- The part carries a therapy machine's head on a lockable sideways tilt. The tilt's axis is the datum.
- Below: a toothed disc, 35 mm across, with 36 radial teeth of 60 degrees between radius 13 and the rim. From it stands a journal, 19.97 mm across, reaching 11.5 mm past the tooth plane, round a land 26 mm across and 0.7 high.
- A 5 mm pin half sunk in the journal's edge, at radius 10, reaches 9.5 mm past the plane. It stands 20 degrees above level on the arm's side, and must end the tilt after 60 degrees: from upright, the arm's side may sink by 10 and rise by 50.
- Behind: a spring seat, 28 mm across, bears 12 mm from the tooth plane.
- Above: a 5 mm steel plate with a 14 mm hole, its underside 44 mm over the datum, joined for good.
- Load: 60 N m about the tilt's axis.
- 400 pieces a year, used indoors and wiped daily.

At the teeth's mean radius of 15 mm, 60 N m is about 4 kN, so the part is steel: 16MnCr5 bar, turned for the stem and milled for the disc.

The disc is 12 mm thick, with a 20 mm bore that turns on the journal. A recess 26 mm across and 1 mm deep clears the journal's land, so only the teeth touch. An arc slot, 5.2 mm wide and 10 deep, runs along the bore's edge and stops the pin after 60 degrees.

The 20 mm stem flares to 34 mm toward the disc, which spreads the bending into it. On the side of the other disc it ends 22 mm from the axis in a 4 mm radius.

At the top a 13.7 mm spigot centres the plate. It ends 0.5 mm below the plate's upper face, which leaves a place for a weld. That weld alone is too weak: 1 mm deep on a 14 mm circle, it has a section modulus of 154 mm³, and 60 N m puts 390 MPa on it, where S355 steel yields at 355. So the stem is also welded to the plate's underside all round, with a throat of 3 mm; on the 20 mm circle that brings the stress down to 64 MPa. This fillet's legs are 4.2 mm, and the stem runs straight for 18 mm below the plate, which leaves room for the torch.

The joined piece is plated afterwards, with the bore, the slot and the teeth masked: 0.01 to 0.02 mm of nickel and chrome on the bore's wall would take 0.02 to 0.04 mm from a play of 0.03 mm. These faces are greased instead.

The model, in build123d:

```python
"""Upper knuckle."""

import functools
from math import cos, pi, radians, sin, sqrt, tan
from build123d import *

X, Y, Z = Vector(1, 0, 0), Vector(0, 1, 0), Vector(0, 0, 1)
PITCH = {2: 0.4, 3: 0.5, 4: 0.7, 5: 0.8, 6: 1, 8: 1.25, 10: 1.5}
LEAD_IN = 0.5
POINT = 0.3  # height of a drill's point, as a share of its diameter
UPPER_TILT_Z = 613
DISC_D, DISC_T, STEM_D, NECK_R = 35, 12, 20, 5.5
FLARE_D, FLARE_AT, SHOULDER, SHOULDER_R = 34, 19, 22, 4  # each stem flares into its disc, and ends beside the other disc in a radius
UPPER_RANGE = (-10, 50)
JOURNAL_D, JOURNAL_PLAY, JOURNAL_TOP, JOURNAL_R = 20, 0.03, 11.5, 1  # H7/f6; it is the axle, and bears the head's overhang while the knob is slack
SERRATIONS, SERRATION_ANGLE, SERRATION_R, SERRATION_TOP, DISC_RELIEF = 36, 60, (13, DISC_D / 2 + 0.3), 0.7, 1
TILT_PIN_D = 5
TILT_PIN_IN = 8.5
TILT_SLOT_DEPTH = 10
SPINDLE_D = 8
SPINDLE_SINK = (10.5, 5.6)
MOUNT_T = 5
MOUNT_Z = 657
MOUNT_SPIGOT_D = 14


def polar(r, angle):
    return r * cos(radians(angle)), r * sin(radians(angle))


def facing(at, way, x_dir=None):
    """A place whose z points along way."""
    return Location(Plane(origin=at, z_dir=way, x_dir=x_dir))


def stepped(start, *steps, inside=False):
    """A turned outline as (diameter, z), from (diameter, z it ends at[, chamfer at its start, at its end]); corners that stand out are chamfered."""
    points, way = [], 1 if inside else -1
    for k, (d, end, *own) in enumerate(steps):
        proud = [not 0 <= j < len(steps) or way * (steps[j][0] - d) > 2 * LEAD_IN for j in (k - 1, k + 1)]
        a, b = own or [LEAD_IN * p for p in proud]
        points += [(d + 2 * way * a, start), (d, start + a)] if a else [(d, start)]
        points += [(d, end - b), (d + 2 * way * b, end)] if b else [(d, end)]
        start = end
    return points


def revolved(outside, inside=(), mode=Mode.ADD, at=Location()):
    """Revolves the section between two outlines about z."""
    inside = list(inside) or [(0, outside[0][1])]
    if inside[0][0] and inside[0][1] != outside[0][1]:
        inside = [(0, outside[0][1]), (0, inside[0][1])] + inside
    points = list(outside) + ([(0, outside[-1][1])] if inside[-1][1] != outside[-1][1] else []) + inside[::-1]
    points = [(d / 2, z) for k, (d, z) in enumerate(points) if (d, z) != points[k - 1]]
    with BuildSketch(Plane(at * Plane.XZ.location)) as section:
        Polygon(*points, align=None)
    revolve(section.sketch, Axis(at.position, Plane(at).z_dir), mode=mode)


def hole(at, along, d, depth, **more):
    return {"at": tuple(Vector(at)), "along": tuple(Vector(along)), "d": d, "depth": depth, **more}


def tapped(at, along, size, depth, through=False):
    """A tapped hole: depth of full thread, or the thickness that it goes through."""
    depth += 2 * PITCH[size] * through
    return hole(at, along, round(size - PITCH[size] + 0.001, 1), round(depth + 1.5 * PITCH[size] + 0.1, 1), tap=size, tap_depth=depth)


def hole_outline(h):
    d, depth = h.get("ream", h["d"]), h["depth"]
    mouth = [(h["tap"], 0), (h["tap"], h["tap_depth"]), (d, h["tap_depth"])] if "tap" in h else [(d, 0)]
    if "countersink" in h:
        mouth = [(h["countersink"], 0), (mouth[0][0], (h["countersink"] - mouth[0][0]) / 2)] + mouth[1:]
    return mouth + [(d, depth), (0, depth + POINT * d)]


def drill(holes):
    for h in holes:
        revolved(hole_outline(h), mode=Mode.SUBTRACT, at=facing(h["at"], h["along"]))


def peg(at, way, d, length, mode=Mode.ADD):
    with Locations(facing(at, way)):
        Cylinder(d / 2, length, align=(Align.CENTER, Align.CENTER, Align.MIN), mode=mode)


def arc_slot(r, middle, sweep_angle, width):
    with BuildSketch() as slot:
        SlotArc(Edge.make_three_point_arc(*(polar(r, middle + k * sweep_angle / 2) for k in (-1, 0, 1))), width)
    return slot.sketch


WAIST = Vector(STEM_D / 2 + NECK_R, -sqrt((DISC_D / 2 + NECK_R) ** 2 - (STEM_D / 2 + NECK_R) ** 2))  # centre of the hollow between rim and neck
WAIST_TOUCH = WAIST * (DISC_D / (DISC_D + 2 * NECK_R))


def disc_outline():
    """A knuckle's disc with its neck toward -y."""
    with BuildSketch() as outline:
        with BuildLine():
            ThreePointArc((-WAIST_TOUCH.X, WAIST_TOUCH.Y), (0, DISC_D / 2), WAIST_TOUCH)
            for x in (-1, 1):
                ThreePointArc((x * WAIST_TOUCH.X, WAIST_TOUCH.Y), (x * STEM_D / 2, WAIST.Y), (x * WAIST.X, WAIST.Y - NECK_R))
            Polyline((WAIST.X, WAIST.Y - NECK_R), (WAIST.X, -DISC_D), (-WAIST.X, -DISC_D), (-WAIST.X, WAIST.Y - NECK_R))
        make_face()
    return outline.sketch


def flare_start(stem_d):
    """How far from the disc's middle a stem begins to flare."""
    return FLARE_AT + (FLARE_D - stem_d) / 2


def serration_depth(r):
    return pi * r / (2 * SERRATIONS) / tan(radians(SERRATION_ANGLE / 2))


GROOVE_R = (SERRATION_R[0] - 0.5, SERRATION_R[1])


def serration_groove():
    """A V along x that deepens outward and ends in the cutter's cone."""
    points, top = [], SERRATION_TOP + 0.3
    for r, angles in zip(GROOVE_R, (range(90, 271, 30), range(-90, 91, 30))):
        points += [(r, 0, -serration_depth(r))] + [Vector(r, 0, top) + Vector(polar((top + serration_depth(r)) * tan(radians(SERRATION_ANGLE / 2)), a)) for a in angles]
    with BuildPart() as groove:
        ConvexPolyhedron(points)
    return groove.part


SERRATION_ANGLES = [(k + 0.25) * 360 / SERRATIONS for k in range(SERRATIONS)]
SPINDLE_HOLE = tapped((0, 0, JOURNAL_TOP), -Z, SPINDLE_D, JOURNAL_TOP + DISC_T - SPINDLE_SINK[1], True)


def tilt_slot(travel):
    return JOURNAL_D / 2, 0, travel[1] - travel[0] - 1, TILT_PIN_D + 0.2


def tilt_pin_at(travel):
    return polar(JOURNAL_D / 2, sum(travel) / 2)


def tilt_pin_hole(travel):
    return hole((*tilt_pin_at(travel), JOURNAL_TOP), -Z, TILT_PIN_D - 0.2, JOURNAL_TOP + TILT_PIN_IN + 1, ream=TILT_PIN_D - 0.02)


@functools.cache
def knuckle_disc(stem_d, travel, bored):
    """Half of a rosette joint with its neck, teeth toward +z. One half carries the journal and the stop pin; the bored half has the pin's slot."""
    with BuildPart() as disc:
        extrude(Plane.XY.offset(-DISC_T) * disc_outline(), amount=DISC_T + JOURNAL_TOP, dir=Z)
        with BuildSketch():
            with Locations((0, -flare_start(stem_d))):
                Rectangle(DISC_D, 2 * DISC_D, align=Align.MIN)
            with Locations((FLARE_D / 2, -flare_start(stem_d))):
                Circle((FLARE_D - stem_d) / 2, mode=Mode.SUBTRACT)
            with Locations((FLARE_D / 2, -FLARE_AT)):
                Rectangle(DISC_D, DISC_D, align=(Align.MIN, Align.MAX), mode=Mode.SUBTRACT)
        revolve(axis=Axis.Y, mode=Mode.INTERSECT)
        with BuildSketch(Plane.YZ) as room:
            with Locations((-SHOULDER, SERRATION_TOP)):
                Rectangle(2 * SHOULDER, DISC_D, align=Align.MIN)
            fillet(room.vertices().sort_by_distance((-SHOULDER, 0))[0], SHOULDER_R)
        extrude(amount=DISC_D, both=True, mode=Mode.SUBTRACT)
        if bored:
            peg((0, 0, -DISC_RELIEF), Z, 2 * SERRATION_R[0], DISC_T, Mode.SUBTRACT)
            revolved(stepped(-DISC_T, (JOURNAL_D, -DISC_RELIEF, 0, LEAD_IN), inside=True), mode=Mode.SUBTRACT)
            extrude(arc_slot(*tilt_slot(travel)), amount=TILT_SLOT_DEPTH, dir=-Z, mode=Mode.SUBTRACT)
        else:
            with BuildSketch(Plane.XZ) as journal:
                r = (JOURNAL_D - JOURNAL_PLAY) / 2
                Polygon((0, 0), (SERRATION_R[0], 0), (SERRATION_R[0], SERRATION_TOP), (r, SERRATION_TOP), (r, JOURNAL_TOP), (0, JOURNAL_TOP), align=None)
                fillet(journal.vertices().sort_by_distance((r, SERRATION_TOP))[0], JOURNAL_R)
                chamfer(journal.vertices().sort_by_distance((r, JOURNAL_TOP))[0], 0.3)
            revolve(axis=Axis.Z)
            drill([SPINDLE_HOLE, tilt_pin_hole(travel)])
            peg((0, 0, -DISC_T), Z, *SPINDLE_SINK, Mode.SUBTRACT)
        groove = serration_groove()
        add([groove.rotate(Axis.Z, a) for a in SERRATION_ANGLES], mode=Mode.SUBTRACT)
    return disc.part


UPPER_DISCS = [(facing((0, 0, 0), Y, X), UPPER_RANGE, True)]
MOUNT_RISE = MOUNT_Z - UPPER_TILT_Z
# Welded to the plate twice: in the recess over the spigot, and all round the stem under the plate, with a throat of 3
UPPER_STEM = stepped(flare_start(STEM_D), (STEM_D, MOUNT_RISE, 0, 0), (MOUNT_SPIGOT_D - 0.3, MOUNT_RISE + MOUNT_T - 0.5))
stem = UPPER_STEM
stem_d = STEM_D
discs = UPPER_DISCS

with BuildPart() as piece:
    revolved(stem)
    for place, travel, bored in discs:
        add(place * knuckle_disc(stem_d, travel, bored))

result = piece.part  # plated once it is welded to the plate, with bore, slot and teeth masked
```
